Main housing of a cable plug for an SFP cage (SFF-8432). It holds the other pieces and takes the latch load. 400,000 a year; one moving core per tool. In mm, x from the nose, z from 1.3 under the body.
- Body 13.55x8.55, stop x 47.5. Latch post: rear face x 45, 2.65 wide, 2.6 long, 0.65 high.
- Latch-side connector opening: 10.4 long, 11.9 wide minimum.
- Card: 11.6 wide, top z 7.6, ends x 30; side notches 2x0.8 at x 22.
- Cable axis z 5: braid Ø6.5, waist Ø6.2 at x 50, squeezed 0.1 per side; flange Ø6.4 pulls rearward at x 52.1, 90 N; boot neck Ø6.6, ears 9x5.6x1.8 from x 53.1.
- Release slider: 11.7 wide, z 9.1–10.45, enters from behind, travels 2.5. Prongs 1.2 wide, y ±2.1, feet at x 43.4, z 8, must rise 0.9.
- Cover below: nose hook 10.2 wide, z 2.55–3.6; M1.6 screws x 50, y ±4.6. Two towers beside the boot, from x 55.9 to the rear and 12.2 wide over both, rise to z 10.15 in the slider's way; they bear its return springs and end its travel.
- Collar: 0.06 strip, x 38.4–44, barbs y ±4.9.

Thin walls, a post that holds 90 N and 400,000 a year point to die-cast zinc, nickel plated. Only the screw holes are drilled and tapped.

The post is solid with the body. Its root is about 4.6 mm², so 90 N gives 20 MPa in shear.

Under each prong a 21° ramp starts at the foot. The full travel is worth 2.5 x tan 21° = 0.96 mm, a little over the rise asked for. The pits reach z 8, so the ceiling drops from z 8.6 to 7.3 there; at 8.6 they would break through.

The slider's tunnel has a floor at z 9 that keeps it apart from the cable. It widens to the rear by 0.5° a side, so one core draws it.

In the head, a 1 mm rib bored to Ø6.0 squeezes the braid, and a 0.8 mm wall behind the flange takes the pull. A bridge across the nose holds the cover's hook, because the 0.7 mm side walls have no room for screws.

The model, in CadQuery:

```python
"""Shell."""

from math import radians, tan
import cadquery as cq

BODY_W, BODY_H, STOP = 13.55, 8.55, 47.5
OPENING_L, OPENING_W = 10.4, 12.1
POST_X, POST_L, POST_W, POST_H = 45, 2.6, 2.65, 0.65
BACK = 1.3
FACE = BACK + BODY_H  # the latch side
EDGE_R, CORNER_R, DRAFT, SIDE_DRAFT = 0.4, 0.3, 1, 0.5
PLAY, CLEAR, RUN = 0.05, 0.1, 0.2  # gaps: at seats, at located pieces, and where nylon slides
HEAD_L, HEAD_W, HEAD_H, ROOF_T, PLATE_T, COVER_T = 10, 13.8, 11.4, 0.75, 1.25, 0.8
END, ROOF, CEILING, RIM = STOP + HEAD_L, HEAD_H - ROOF_T, FACE - PLATE_T, BACK + COVER_T
NOSE_H, NOSE_L, NOSE_RELIEF, LEAD_IN = 5.6, 4.3, 0.4, 0.3
BRIDGE_L, LIP_L, LIP, SHELF = 2.4, 1, 3.4, 2.5
BAFFLE_X, BAFFLE_T, BAFFLE_H, LEDGE_Y, WINDOW_W = 11.2, 1, 0.3, 4.6, 7
INSIDE_W, CHAMBER_W, CROSS_WALL_W, HEAD_WALL = 12, 12.5, 12.6, 0.8
LATCH_PAD_X, LATCH_PAD = 38.8, 7.3  # the plate is thicker under the latch
TUNNEL_W, BED, GROOVE = 12.1, 9, 8.65  # the slider's tunnel lies outside the shield; its grooves let the cams in
RAMP_ANGLE, RAMP_BACK, SADDLE_W, SADDLE_Z = 21, 0.6, 6.3, 7
DECK = 3.5  # behind the card the cover is solid up to here, where the screws draw it against the shell
TOWER_X = 55.9
SCREW_X = 50
SCREW_Y = 4.6
SCREW_D = 1.6
TAP_DRILL, TAP_DEPTH, HOLE_DEPTH = 1.25, 3.8, 4.4
SCREWS = [(SCREW_X, SCREW_Y), (SCREW_X, -SCREW_Y)]
CARD_T = 1
CARD_TOP = FACE - 2.25
CARD_Z = CARD_TOP - CARD_T
CARD_END = 30
KEY_X = 22
KEY_L = 2
KEY_Y = 5
AXIS, CABLE_D = 5, 5
JACKET_X = 48.4
SLEEVE_D = 5.9
SLEEVE_L = 3.7
CRIMP_D = 5.6
SLEEVE_END = JACKET_X + SLEEVE_L
BRAID_T, BRAID_SQUEEZE, RIB_W, FLARE = 0.3, 0.1, 1, 4  # a rib in each half presses braid and foil into the sleeve's waist
BORE, RIB_D = SLEEVE_D + 2 * BRAID_T, CRIMP_D + 2 * (BRAID_T - BRAID_SQUEEZE)
ROOT_X = 53.1
ROOT_L = 1.8
ROOT_W = 9
ROOT_H = 5.6
ROOT_R = 1
PRONG_X = 42.9
PRONG_Y = 2.1
PRONG_W = 1.2
CROTCH_X = 45.4
SHOULDER_X = 47.6
PIT_W = PRONG_W + 0.3
CAM_Z = BED - 1
HEEL_X = PRONG_X + 0.5
RUNNER_Z = BED + CLEAR
COLLAR_X = 38.4
COLLAR_R = 0.6
FLAP_Y = 3.3
RECESS = 0.03
SEAT_W = BODY_W - 2 * RECESS
SEAT_TOP = FACE - RECESS
BARB_X = 42
BARB_Y = 4.9
BARB_W = 1.2
BARB_L = 2.4
LANCE = 0.2


def lean(height, angle=DRAFT):
    """How far a sloping wall leans over that height."""
    return height * tan(radians(angle))


def pad(x0, x1, width, z0, z1, y=0, radius=0, draft=DRAFT):
    """A drafted block that narrows from z0 to z1, with a radius on its far long edges; given y, one on each side."""
    block = (
        cq.Workplane(cq.Plane((0, 0, z0), (1, 0, 0), (0, 0, z1 - z0)))
        .pushPoints([((x0 + x1) / 2, side) for side in {y, -y}])
        .rect(x1 - x0, width)
        .extrude(abs(z1 - z0), taper=draft)
    )
    if radius:
        block = block.edges("|X and >Z" if z1 > z0 else "|X and <Z").fillet(radius)
    return block


def cut_across(body, points, width, y=0):
    """Cuts a side profile (x, z) across the plug; given y, on each side."""
    for side in {y, -y}:
        body = body.cut(cq.Workplane("XZ", origin=(0, side, 0)).polyline(points).close().extrude(width / 2, both=True))
    return body


def cut_cable_seats(body, way):
    """Cuts one half's flared seats for braid, sleeve, jacket and boot: way is 1 for the shell and -1 for the cover"""
    for x0, x1, d in ((JACKET_X - BRAID_T - CLEAR, SCREW_X - RIB_W / 2, BORE), (JACKET_X, SLEEVE_END, RIB_D), (SCREW_X + RIB_W / 2, SLEEVE_END + CLEAR, BORE),
                      (SLEEVE_END - 1, ROOT_X + 1, CABLE_D + CLEAR), (ROOT_X - CLEAR, END + 1, BORE)):
        mouth = d / 2 + lean(BORE, FLARE)
        seat = (
            cq.Workplane("YZ", origin=(STOP, 0, AXIS))
            .moveTo(d / 2, 0)
            .lineTo(mouth, -way * BORE)
            .lineTo(-mouth, -way * BORE)
            .lineTo(-d / 2, 0)
            .threePointArc((0, way * d / 2), (d / 2, 0))
            .close()
            .extrude(HEAD_L + 1)
            .intersect(pad(x0 - lean(BORE), x1 + lean(BORE), HEAD_W, AXIS - way * BORE, AXIS + way * BORE))
        )
        body = body.cut(seat)
    return body.cut(pad(ROOT_X - CLEAR, ROOT_X + ROOT_L + CLEAR, ROOT_W + 2 * RUN, DECK, AXIS + way * (ROOT_H / 2 + PLAY), radius=ROOT_R))


def tunnel(length=HEAD_L + 1):
    """The slider's room, which widens toward the rear. Beside the fork's window a wall is left, which stops the wings"""
    wider = lean(length, SIDE_DRAFT)
    room = cq.Workplane()
    for y, width, floor, top in ((0, TUNNEL_W, BED, ROOF), (PRONG_Y, PIT_W, GROOVE, FACE), (-PRONG_Y, PIT_W, GROOVE, FACE)):
        radius = CLEAR if y else RUN
        front = cq.Sketch().rect(width, top - floor).vertices().fillet(radius)
        back = cq.Sketch().rect(width + 2 * wider, top - floor + 2 * wider).vertices().fillet(wider + radius)
        room = room.union(
            cq.Workplane("YZ", origin=(STOP, y, (floor + top) / 2))
            .placeSketch(front, back.moved(cq.Location(cq.Vector(0, 0, length))))
            .loft(ruled=True)
        )
    walls = cq.Workplane(origin=(STOP, 0, BED)).rarray(1, WINDOW_W + HEAD_W, 1, 2).box(2 * HEAD_WALL, HEAD_W, HEAD_H)
    return room.cut(walls)


drilled = True

tip, crest, rear = POST_X - POST_L, HEEL_X + (BED - CAM_Z) / tan(radians(RAMP_ANGLE)), TOWER_X - lean(RUNNER_Z) - CLEAR

# Body with its rounded nose, seat of the collar, latch land and head
shell = pad(0, COLLAR_X - PLAY, BODY_W, BACK, FACE, draft=SIDE_DRAFT)
shell = shell.edges("|X and >Z").add(shell.faces("<X").edges("not |Y")).fillet(EDGE_R)
shell = (
    shell.union(pad(COLLAR_X - 1, STOP + 1, SEAT_W, BACK, SEAT_TOP, radius=COLLAR_R, draft=SIDE_DRAFT))
    .union(pad(COLLAR_X - 1, STOP + 1, 2 * (FLAP_Y - PLAY), CEILING, FACE))
    .union(pad(STOP, END, HEAD_W, 0, HEAD_H, draft=SIDE_DRAFT))
)
shell = shell.edges("|X and >Z").chamfer(EDGE_R)
shell = shell.faces(">Z").edges("<X").fillet(CORNER_R)

# Slopes and lead-in at the nose; the rim that the cover lies on
shell = cut_across(shell, [(0, NOSE_H), (NOSE_L, FACE - NOSE_RELIEF), (OPENING_L, FACE), (0, FACE)], HEAD_W)
shell = cut_across(shell, [(0, 0), (STOP + PLAY, 0), (STOP + lean(RIM, SIDE_DRAFT), RIM), (BRIDGE_L, RIM), (BRIDGE_L, BACK), (LIP_L, BACK), (0, BACK + LEAD_IN)], HEAD_W)

# Opening for the host's connector, with the bridge left across it
for x, floor in ((-1, LIP), (LIP_L, SHELF), (BRIDGE_L, RIM)):
    shell = shell.cut(pad(x - lean(FACE - RIM), OPENING_L, OPENING_W, FACE, floor))

# Channel, room for the cover in the head, and the seats that close round the cable
shell = (
    shell.cut(pad(OPENING_L - lean(FACE - RIM), LATCH_PAD_X, INSIDE_W, RIM, CEILING, radius=EDGE_R))
    .cut(pad(LATCH_PAD_X - 1, JACKET_X - BRAID_T + CLEAR, INSIDE_W, RIM, LATCH_PAD, radius=EDGE_R))
    .cut(pad(STOP - 1, END + 1, CHAMBER_W, 0, RIM))
    .cut(pad(STOP + RUN, END + 1, CHAMBER_W, 0, DECK))
)
shell = cut_cable_seats(shell, 1)

# Tunnel for the slider; the cover's towers rise into it beside the boot's saddle
shell = (
    shell.cut(tunnel())
    .cut(pad(rear, END + 1, CHAMBER_W, 0, SADDLE_Z))
    .cut(pad(rear, END + 1, (CHAMBER_W - SADDLE_W) / 2, 0, BED, y=(CHAMBER_W + SADDLE_W) / 4))
)

# Baffle, ledges and keys for the card
shell = (
    shell.union(pad(BAFFLE_X, CARD_END, CROSS_WALL_W, CEILING, CARD_TOP))
    .cut(pad(BAFFLE_X + BAFFLE_T, CARD_END + 1, 2 * LEDGE_Y, CARD_TOP, CEILING, radius=CORNER_R))
    .cut(pad(OPENING_L, CARD_END, 2 * LEDGE_Y, CARD_TOP, CEILING - BAFFLE_H))
    .union(pad(KEY_X - KEY_L / 2 + CLEAR, KEY_X + KEY_L / 2 - CLEAR, 1, CARD_TOP, CARD_Z + 0.1, y=KEY_Y + 0.8))
)

# Tapped holes
if drilled:
    shell = (
        shell.copyWorkplane(cq.Workplane(cq.Plane((0, 0, DECK), (1, 0, 0), (0, 0, -1))))
        .pushPoints(SCREWS)
        .cboreHole(TAP_DRILL, SCREW_D, TAP_DEPTH, HOLE_DEPTH)
    )

# Latch post with its lead-in
half = [(tip, CORNER_R), (POST_X - EDGE_R, POST_W / 2), (POST_X, POST_W / 2)]
post = cq.Workplane(origin=(0, 0, FACE)).polyline([(x, -y) for x, y in half] + half[::-1]).close().extrude(POST_H)
shell = shell.union(post)
shell = cut_across(shell, [(tip, FACE), (tip + POST_L / 2, FACE + POST_H), (tip, FACE + POST_H)], POST_W)

# Bed of the fork. Each cam comes in along its groove, rides over the crest and drops to the foot of its ramp
shell = (
    shell.cut(pad(CROTCH_X - RUN, STOP + RUN, 2 * PRONG_Y, FACE, BED))
    .cut(pad(SHOULDER_X - 2 * RUN, STOP + RUN, WINDOW_W, FACE, BED, draft=0))
)
shell = cut_across(shell, [(PRONG_X - RUN, FACE), (PRONG_X - 0.15, CAM_Z), (HEEL_X, CAM_Z), (crest, BED), (crest + RAMP_BACK, GROOVE), (STOP, GROOVE), (STOP, FACE)], PIT_W, y=PRONG_Y)

# Pockets for the collar's barbs
shell = shell.cut(pad(BARB_X - BARB_L, BARB_X, BARB_W + LANCE, FACE, FACE - 0.8, y=BARB_Y))

result = shell
```
